Design the cover for the electronics end of a robot's shoulder joint. The datum is the drum's axis and the tops of four M3 pillars, at radius 76, 45° off the tilt direction.

The cast housing is Ø192. Its rim lies in a plane tilted 17°, which crosses the axis 44 mm below the pillar tops. A lip about 185 mm across stands 4.5 mm up from the rim, square to it. A foam gasket on the rim, 3 mm thick, should be squeezed to 2. The tallest plug on the board stands 7 mm above the pillar tops.

People work next to this arm and will bump into it, and it will knock against things; the board must not feel that. Dust must stay out. The cover comes off for service. 800 a year.

This is a thin, light, rounded shell with much detail inside, and at 800 a year a mould pays. PC-ABS is tough against knocks. The wall is 2.5 mm, the skirt has 1° of draft, and the mould parts on the slanted rim.

The edge stops 2 mm short of the housing's rim, which sets the gasket's squeeze. The skirt reaches down outside the lip with about 0.3 mm play, so a sideways blow goes into the casting.

For blows from above, sixteen ribs inside the skirt land on the lip's top. With their draft they are about 1.2 to 2.5 mm thick, so faint sink marks may show outside.

Four notches in the crown bring a 2.5 mm floor down onto the pillars, so short M3 screws hold the cap and their heads lie sunk. The ceiling is 18.5 mm above the pillar tops and clears the tallest plug by over 11 mm. A blow on the crown needs that room: the ribs hold up only its edge, and inside that it is a plain flat disc about 170 mm across. Even clamped all round, it sinks about 3 mm per 100 N over the plug, so under a crown 8 mm lower a push of little more than 100 N would press on the board. The room here takes three times that push to close, and more as the disc stretches. The notches are cut 20 mm up, so that they open through the crown. A slanted ledge runs round the outside.

The part in CadQuery (millimetres):

```python
"""Shoulder cap. The origin lies on the drum's axis, 119 mm below the pillar tops; the rim rises toward +x."""

import math
import cadquery as cq

CLEAR = {3: 3.4, 4: 4.5, 5: 5.5, 6: 6.6, 8: 9, 10: 11, 16: 17.5}
CAP_WALL, CAP_LEDGE, CAP_EDGE, LEDGE_TILT = 2.5, 2, 4.5, 10
LIP = 4.5
CAP_RIBS = 16
CAP_RIB = 1
CAP_PILLAR = 32
GASKET_GAP = 2
CARRIER_FLOOR = 3.5
END_PLATE = 9


class Shoulder:
    """One size of joint. z runs from the output to the cap, x along the neck, and z = 0 is the neck's axis."""
    r = 96
    end = -108
    top = 140
    split = 75
    tilt = 17
    crown = 6
    notch_r = 5
    mouth = 9
    bearing_width = 26
    cup_length = 64
    deck = 15
    stator_length = 66
    pillar_r = 76

    bearing_z = end + mouth
    cup_z = bearing_z + bearing_width
    gear_top = cup_z + cup_length
    deck_top = gear_top + deck
    rise = r * math.tan(math.radians(tilt))
    skirt_z = split - rise - 5
    stator_z = deck_top + CARRIER_FLOOR + 0.5
    plate_z = stator_z + stator_length + 2
    plate_top = plate_z + END_PLATE
    notch_z = plate_top + CAP_PILLAR + CAP_WALL


def below(z, tilt, offset=0):
    """A block filling the space under a plane that rises toward +x"""
    plane = cq.Plane(cq.Location((0, 0, z), (0, -tilt, 0)))
    return cq.Workplane(plane).workplane(offset=offset).rect(300, 300).extrude(-200)


def dome_section(s, side, under):
    """Half section of the cap's dome, set in by side and lowered by under."""
    r, low, high, top = s.r - side, s.skirt_z - under, s.split + s.rise, s.top - under
    outline = (
        cq.Workplane("XY")
        .moveTo(r, low)
        .lineTo(r - (high - low) * math.tan(math.radians(1)), high)
        .tangentArcPoint((r - s.crown, top), relative=False)
        .lineTo(0, top)
        .lineTo(0, low)
        .close()
    )
    return cq.Sketch().face(outline.val()).vertices(">XY").fillet(CAP_EDGE - under)


def dome(s, side, under):
    return (
        cq.Workplane("YZ")
        .placeSketch(dome_section(s, side, under))
        .revolve(360, (0, 0, 0), (0, 1, 0))
    )


def cap_ribs(s):
    """Stops inside the skirt, from the top of the housing's lip up to the ledge"""
    height = s.top - s.skirt_z
    flare = 2 * height * math.tan(math.radians(0.6))
    rib = (
        cq.Workplane("XY", origin=(0, 0, s.skirt_z))
        .rect(4 * CAP_LEDGE, CAP_RIB)
        .workplane(offset=height)
        .rect(4 * CAP_LEDGE + flare, CAP_RIB + flare)
        .loft()
        .val()
    )
    return (
        cq.Workplane("XY")
        .polarArray(s.r - CAP_WALL, 180 / CAP_RIBS, 360, CAP_RIBS)
        .eachpoint(lambda loc: rib.moved(loc))
        .combine()
        .cut(below(s.split, s.tilt, LIP))
    )


def cap_notches(s, wall):
    height = 20  # out through the crown
    d = 2 * (s.notch_r + wall)
    top_d = d + 2 * height * math.tan(math.radians(3))
    notch = (
        cq.Workplane("XY", origin=(0, 0, s.notch_z - wall))
        .slot2D(30 + d, d)
        .workplane(offset=height)
        .slot2D(30 + top_d, top_d)
        .loft()
        .val()
    )
    return (
        cq.Workplane("XY")
        .polarArray(s.pillar_r + 15, 45, 360, 4)
        .eachpoint(lambda loc: notch.moved(loc))
    )


def cap_body(s, wall):
    """The cap's outside (wall = 0) or its inside: a skirt up to a slanted ledge, the crown, and four screw notches."""
    ledge_z = s.split + round(0.35 * (s.top - s.split)) - wall
    body = dome(s, wall, wall).intersect(below(ledge_z, LEDGE_TILT))
    if wall:
        body = body.cut(cap_ribs(s))
    return body.union(dome(s, wall + CAP_LEDGE, wall)).cut(cap_notches(s, wall))


s = Shoulder

screw_holes = (
    cq.Workplane("XY", origin=(0, 0, s.notch_z))
    .polarArray(s.pillar_r, 45, 360, 4)
    .circle(CLEAR[3] / 2)
    .extrude(-CAP_WALL)
)

cap = (
    cap_body(s, 0)
    .cut(cap_body(s, CAP_WALL))
    .cut(below(s.split, s.tilt, GASKET_GAP))
    .cut(screw_holes)
)

result = cap
```
